This part holds the battery pack of a small classroom robot down on its circuit board, so that pupils can't take it out without a tool. We need 4,000 a year.

Datum: the board's top face under the pack's centre, x along the pack, y to the rear.

- Pack: 14.5 mm diameter, 53 mm long, 22 g. Its axis is 7.95 mm up, on a foam pad that pushes it upwards.
- Board, 1.6 mm thick: 2.4 mm holes at (±8, 15.5) and (0, -10.5), for 2.2 x 6.5 mm tapping screws from below. There are 1.6 mm holes at (±27.65, 0).
- Room: 15.8 mm high, x within ±33, and 20 mm to the rear within x ±12. A socket fills x -22 to -8 from y -10.2 forward.

Allow 4 N upwards when the robot is shaken upside down. The print on the pack's sleeve must stay readable.

The pack has to be held down yet stay in view, so I grip it at its ends only. ABS is tough enough for this and moulds well with 1.5 mm walls.

The inside is an arch of the pack's own 14.5 mm diameter, 53.8 mm long at the board, which leaves 0.4 mm at each end there. The end walls lean in by 1° of draft, so near the pack's top the gap is down to 0.2 mm. A 42 mm window cuts the sides down to 6.5 mm, below the pack's axis, so the sleeve shows. At both ends the arch closes in to a 9 mm slot, and these lips stop the pack from rising. The window is open at the top too, so one mould half forms it without slides.

At 14.5 mm high, the cradle leaves 1.3 mm under the parts above.

Three 4.8 mm bosses, 5.5 mm high with 1.75 mm pilot holes, take 4.9 mm of each screw. Ribs tie the two rear bosses to the arch. Two 1.5 mm pegs locate the cradle, and at 1.4 mm long they stay inside the board.

The model, in CadQuery:

```python
"""Cell cradle. z = 0 lies on the board. Its low sides leave the cell's sleeve in view, and lips at both ends close over it."""

import math
import cadquery as cq

SIDES = (1, -1)  # left, right
DRAFT = 1
PEG_D = 1.5
PEG_L = 1.4
BOSS_D, BOSS_PILOT = 4.8, 1.75  # for 2.2 tapping screws
CELL_D = 14.5
CELL_L = 53
PAD, PAD_SQUEEZE = (40, 6, 1), 0.3
CELL_AXIS = PAD[2] - PAD_SQUEEZE + CELL_D / 2
CRADLE_WALL, CRADLE_H, CRADLE_SIDE_H, CRADLE_WINDOW = 1.5, 14.5, 6.5, 42
CRADLE_ROOM, CRADLE_SLOT, CRADLE_BOSS_H, CRADLE_RIB = CELL_L + 0.8, 9, 5.5, 1.1
CRADLE_BOSSES = [(8, 15.5), (-8, 15.5), (0, -10.5)]
CRADLE_PEGS = [(s * (CRADLE_ROOM + CRADLE_WALL) / 2, 0) for s in SIDES]


def pegs(points):
    return (
        cq.Workplane("XY")
        .pushPoints(points)
        .circle(PEG_D / 2)
        .extrude(-PEG_L)
        .faces("<Z")
        .edges()
        .chamfer(0.3)
    )


def cradle_arch(wall=0):
    """The cell's room, or with wall the cradle's outside: an arch between two drafted ends."""
    r = CELL_D / 2 + wall
    foot = r + CELL_AXIS * math.tan(math.radians(DRAFT))
    ends = (
        cq.Workplane("XY")
        .rect(CRADLE_ROOM + 2 * wall, 2 * CELL_D)
        .extrude(CRADLE_H if wall else 2 * CELL_D, taper=DRAFT)
    )
    return (
        cq.Workplane("YZ")
        .moveTo(r, CELL_AXIS)
        .threePointArc((0, CELL_AXIS + r), (-r, CELL_AXIS))
        .lineTo(-foot, 0)
        .lineTo(foot, 0)
        .close()
        .extrude(CELL_L, both=True)
        .intersect(ends)
    )


def cradle_window():
    top = (CRADLE_WINDOW + 1) / 2
    bottom = top - CELL_D * math.tan(math.radians(2 * DRAFT))
    return (
        cq.Workplane("XZ", origin=(0, 0, CRADLE_SIDE_H))
        .polyline([(-bottom, 0), (bottom, 0), (top, CELL_D), (-top, CELL_D)])
        .close()
        .extrude(CELL_D, both=True)
        .edges("|Y and <Z")
        .fillet(1.5)
    )


bosses = (
    cq.Workplane("XY")
    .pushPoints(CRADLE_BOSSES)
    .circle(BOSS_D / 2)
    .extrude(CRADLE_BOSS_H, taper=DRAFT)
)

# ribs out to the rear bosses
ribs = (
    cq.Workplane("XY")
    .center(0, -CRADLE_BOSSES[0][1] / 2)
    .pushPoints(CRADLE_BOSSES[:2])
    .rect(CRADLE_RIB, CRADLE_BOSSES[0][1])
    .extrude(CRADLE_BOSS_H - 0.5, taper=DRAFT)
)

# the lips end in a land
slot = cq.Sketch().rect(CRADLE_ROOM - 0.3, CRADLE_SLOT).vertices().fillet(1)

cradle = (
    cradle_arch(CRADLE_WALL)
    .union(bosses)
    .union(ribs)
    .cut(cradle_arch())
    .cut(cradle_window())
    .copyWorkplane(cq.Workplane("XY", origin=(0, 0, CRADLE_H)))
    .placeSketch(slot)
    .cutBlind(-(CRADLE_H - CELL_AXIS), taper=DRAFT)
    .copyWorkplane(cq.Workplane("XY", origin=(0, 0, CRADLE_H)))
    .pushPoints(CRADLE_BOSSES)
    .hole(BOSS_PILOT)
    .union(pegs(CRADLE_PEGS))
)

result = cradle
```
